Long grass and twine wind themselves round a mower's blade hub at 3,000 rpm and destroy the shaft seal above it, and this part must keep them out. Measured upward from the hub's lower face, the hub's flange is 76 mm across and 8 mm high, and the fixed housing's neck, 66 mm across, starts at 21.5 mm with the seal inside, while the housing's underside is at 58.5 mm. The part turns with the hub, clamped between its lower face and the blade or the blade's spacer; the 22 mm shaft end and two 3 mm drive pins at 28 mm radius pass through it, two M4 threads at 33 mm radius, 70° from the pins, can hold it while the blade is off, and 400 are needed a year.

A cup that turns with the hub and rises past the end of the fixed neck leaves grass no straight way in from the side. Its rim stands 30.5 mm above the hub's face, so it overlaps the neck by 9 mm, with 9 mm of air all round.

The shape is thin and round, and 400 a year do not pay for a drawing tool. It is spun from 1.5 mm DC01, a soft drawing-quality steel, over a simple former with a 3 mm inside bend, then drilled and zinc plated. It is 87 mm across. At 3,000 rpm its rim runs at 13.7 m/s, which makes only about 1.5 MPa of hoop stress.

The floor's 22.2 mm hole centres on the shaft. The pin holes are 3.5 mm, so the pins drive the blade without bearing on the thin floor.

The model, in build123d:

```python
"""Wrap cup. z = 0 is the underside of its floor; the hub's lower face lies at z = 1.5."""

import math
from build123d import *

CLEAR = {3: 3.4, 4: 4.5, 5: 5.5, 6: 6.6, 8: 9.0, 10: 10.5}
UP = (0, 0, 1)
SIDES = (-1, 1)


def polar(r, angle, *z):
    return (r * math.cos(math.radians(angle)), r * math.sin(math.radians(angle)), *z)


def ring_of(r, count, first, *z):
    return [polar(r, first + 360 / count * k, *z) for k in range(count)]


def hole(at, along, d, depth, **more):
    """A drilled hole; depth is that of its full diameter."""
    return {"at": tuple(at), "along": tuple(along), "d": d, "depth": depth, **more}


WRAP_T, WRAP_R, WRAP_BEND, WRAP_HIGH, WRAP_SCREW_X = 1.5, 42, 3, 32, 33
HUB_BORE = 22
SHEAR_PIN = 3
DRIVE_PINS = ring_of(28, 2, 70)


def face_of(points, radius=0):
    """A flat face inside these corners."""
    face = Face(Wire.make_polygon([Vector(*p) for p in points]))
    face = face if face.normal_at().Z > 0 else -face
    return face.fillet_2d(radius, face.vertices()) if radius else face


def half_section(outline):
    """The (radius, z) outline of a round piece, to be revolved."""
    return Plane.XZ * face_of(outline)


def drill(holes):
    for h in holes:
        r, bore = h["d"] / 2, h.get("ream", h["d"]) / 2
        wall = [(h["tap"] / 2, 0), (h["tap"] / 2, h["tap_depth"]), (r, h["tap_depth"]), (r, h["depth"])] if "tap" in h else [(bore, 0), (bore, h["depth"])]
        if "countersink" in h:
            wall[:1] = [(h["countersink"] / 2, 0), (wall[0][0], h["countersink"] / 2 - wall[0][0])]
        outline = [(0, -0.5), (wall[0][0], -0.5), *wall, (0, h["depth"] + h.get("point", 0.6) * r)]
        plane = Plane(h["at"], z_dir=h["along"])
        revolve(plane * half_section(list(dict.fromkeys(outline))), Axis(h["at"], h["along"]), mode=Mode.SUBTRACT)


def bends_of(corners, t):
    """For a strip that lies left of the corners (x, y, inside radius): where each bend starts and ends, its centre, angle and inside radius."""
    out = []
    for a, b, c in zip(corners, corners[1:], corners[2:]):
        p, u, v = Vector(*b[:2]), (Vector(*b[:2]) - Vector(*a[:2])).normalized(), (Vector(*c[:2]) - Vector(*b[:2])).normalized()
        turn = math.atan2(u.cross(v).Z, u.dot(v))
        r = b[2] + t * (turn > 0)
        run = r * math.tan(abs(turn) / 2)
        out.append((p - u * run, p + v * run, p - u * run + Vector(-u.Y, u.X) * math.copysign(r, turn), turn, b[2]))
    return out


def bent_section(corners, t):
    """The section of a bent strip of thickness t."""
    def left(a, b):
        way = (Vector(*b[:2]) - Vector(*a[:2])).normalized()
        return Vector(-way.Y, way.X)

    edges, ends = [], []
    for side in (0, t):
        at = first = Vector(*corners[0][:2]) + left(*corners[:2]) * side
        for start, end, centre, turn, _ in bends_of(corners, t):
            r = (start - centre).length - math.copysign(side, turn)
            a, m, b = (centre + (p - centre).normalized() * r for p in (start, (start + end) / 2, end))
            edges += [Edge.make_line(at, a), Edge.make_three_point_arc(a, m, b)]
            at = b
        last = Vector(*corners[-1][:2]) + left(*corners[-2:]) * side
        edges.append(Edge.make_line(at, last))
        ends.append((first, last))
    face = Face(Wire.combine(edges + [Edge.make_line(a, b) for a, b in zip(*ends)])[0])
    return face if face.normal_at().Z > 0 else -face


WRAP_SCREWS = [(s * WRAP_SCREW_X, 0) for s in SIDES]
WRAP_HOLES = [hole((*p, 0), UP, SHEAR_PIN + 0.5, WRAP_T + 1) for p in DRIVE_PINS] + [hole((*p, 0), UP, CLEAR[4], WRAP_T + 1) for p in WRAP_SCREWS]
PILOT_HOLE = HUB_BORE + 0.2

with BuildPart() as cup:
    revolve(Plane.XZ * bent_section([(PILOT_HOLE / 2, 0), (WRAP_R + WRAP_T, 0, WRAP_BEND), (WRAP_R + WRAP_T, WRAP_HIGH)], WRAP_T), Axis.Z)
    drill(WRAP_HOLES)

result = cup.part
```
